Rubble gets into the track tensioner of our demolition robot from the side. Please design the front cover for the right-hand track frame, 60 a year. It must come off with the track still on.

Datum: x forward from the slew axis, y outward from the middle, z above the floor.

- The frame's outer face is at y = 280. Its top is at z = 272 and has tapped M6 holes at x = -330 and 20, y = 257.
- Bolt heads on the frame stand out to y = 287.5. One, at z = 210, slides between x = 8 and 44 with the front wheel. Another, at (-260, 125), holds a roller and should be reachable with the cover on.
- The belt runs round all this. Its inside is 140 from the front wheel's centre, and its straight runs leave z = 88 to 332 free.
- The machine's side is at y = 300.
- A second cover behind ends at x = -383.

Stones and boots will knock it. It carries nothing else.

Only 12.5 mm lies between the bolt heads and the machine's side, so the cover is a thin sheet there: 3 mm S235 with its outer face at y = 292. That clears the heads by 1.5 mm and stays 8 mm inside the side.

The screws are on top of the frame, so the sheet is bent over at the top into a narrow flange with two 6.6 mm holes. A short key reaches them from the side, under the belt's upper run, and the track stays on. The bend also stiffens the long edge against knocks.

The wall runs from x = -379 to 80 and from z = 105 to 275, and leaves a 4 mm gap to the cover behind. Its front top corner is cut off by 28 mm and the lower one is rounded by 15 mm. Both then stay inside the belt's curve, even with the wheel slid right back.

A 26 mm hole lets a socket on to the roller's bolt. Laser cutting and one bend make the piece, and powder coating protects it.

The model, in FreeCAD:

```python
"""Side cover right. Here y points to the machine's left, so the finished piece lies at negative y: the brief's y = 292 is -292."""

import math
import FreeCAD as App
import Part
from FreeCAD import Vector

SKIN_T = 3
SPROCKET = (-720, 210)
TRACK_INSIDE = 140
ROLLER_R, ROLLER_XS = 55, (-470, -260)
ROLLER_Z = SPROCKET[1] - TRACK_INSIDE + ROLLER_R
FRAME_FRONT = 75
FRAME_LOW = 105
FRAME_TOP = 272
FRAME_NOSE = 28
SIDE_COVER_Y, SIDE_COVER_SEAM, SIDE_SCREW_Y, SIDE_SCREWS_X = 292, -381, 257, (-520, -410, -330, 20)
CLEAR = {4: 4.5, 6: 6.6, 8: 9, 10: 11, 12: 13.5}  # clearance holes, ISO 273

ROLLERS = [(x, ROLLER_Z) for x in ROLLER_XS]


def track_angle(x0, x1, inner, outer, top, nose, t, r):
    """An angle of sheet t, bent with inside radius r, along the left track: its top from inner to outer, and its wall, which runs on by nose."""
    bend_y, bend_z = outer - r - t, top - r - t
    s = math.sqrt(0.5)

    # top and bend, drawn across the track
    p1 = Vector(x0, inner, top - t)
    p2 = Vector(x0, bend_y, top - t)
    p3 = Vector(x0, bend_y + r, bend_z)
    p4 = Vector(x0, outer, bend_z)
    p5 = Vector(x0, bend_y, top)
    p6 = Vector(x0, inner, top)
    section = Part.Wire([
        Part.LineSegment(p1, p2).toShape(),
        Part.Arc(p2, Vector(x0, bend_y + r * s, bend_z + r * s), p3).toShape(),
        Part.LineSegment(p3, p4).toShape(),
        Part.Arc(p4, Vector(x0, bend_y + (r + t) * s, bend_z + (r + t) * s), p5).toShape(),
        Part.LineSegment(p5, p6).toShape(),
        Part.LineSegment(p6, p1).toShape(),
    ])
    flange = Part.Face(section).extrude(Vector(x1 - x0, 0, 0))

    # wall below the bend, with its 45 degree nose and rounded low corner
    corner = 15
    front = x1 + nose
    w1 = Vector(x0, outer, bend_z)
    w2 = Vector(x1 + top - bend_z, outer, bend_z)
    w3 = Vector(front, outer, top - nose)
    w4 = Vector(front, outer, FRAME_LOW + corner)
    w5 = Vector(front - corner, outer, FRAME_LOW)
    w6 = Vector(x0, outer, FRAME_LOW)
    mid = Vector(front - corner + corner * s, outer, FRAME_LOW + corner - corner * s)
    outline = Part.Wire([
        Part.LineSegment(w1, w2).toShape(),
        Part.LineSegment(w2, w3).toShape(),
        Part.LineSegment(w3, w4).toShape(),
        Part.Arc(w4, mid, w5).toShape(),
        Part.LineSegment(w5, w6).toShape(),
        Part.LineSegment(w6, w1).toShape(),
    ])
    wall = Part.Face(outline).extrude(Vector(0, -t, 0))
    return flange.fuse(wall).removeSplitter()


def side_cover(x0, x1, nose):
    cover = track_angle(x0, x1, SIDE_SCREW_Y - 8, SIDE_COVER_Y, FRAME_TOP + SKIN_T, nose, SKIN_T, 5)
    holes = [Part.makeCylinder(CLEAR[6] / 2, 20, Vector(x, SIDE_SCREW_Y, FRAME_TOP - 10))
             for x in SIDE_SCREWS_X if x0 < x < x1]
    holes += [Part.makeCylinder(26 / 2, 20, Vector(x, SIDE_COVER_Y - 10, z), Vector(0, 1, 0))
              for x, z in ROLLERS if x0 < x < x1]
    return cover.cut(holes)


def make_side_cover_left():
    return side_cover(SIDE_COVER_SEAM + 2, FRAME_FRONT + 5 - FRAME_NOSE, FRAME_NOSE)


part = make_side_cover_left()

result = part.mirror(Vector(0, 0, 0), Vector(0, 1, 0))
Part.show(result)
```
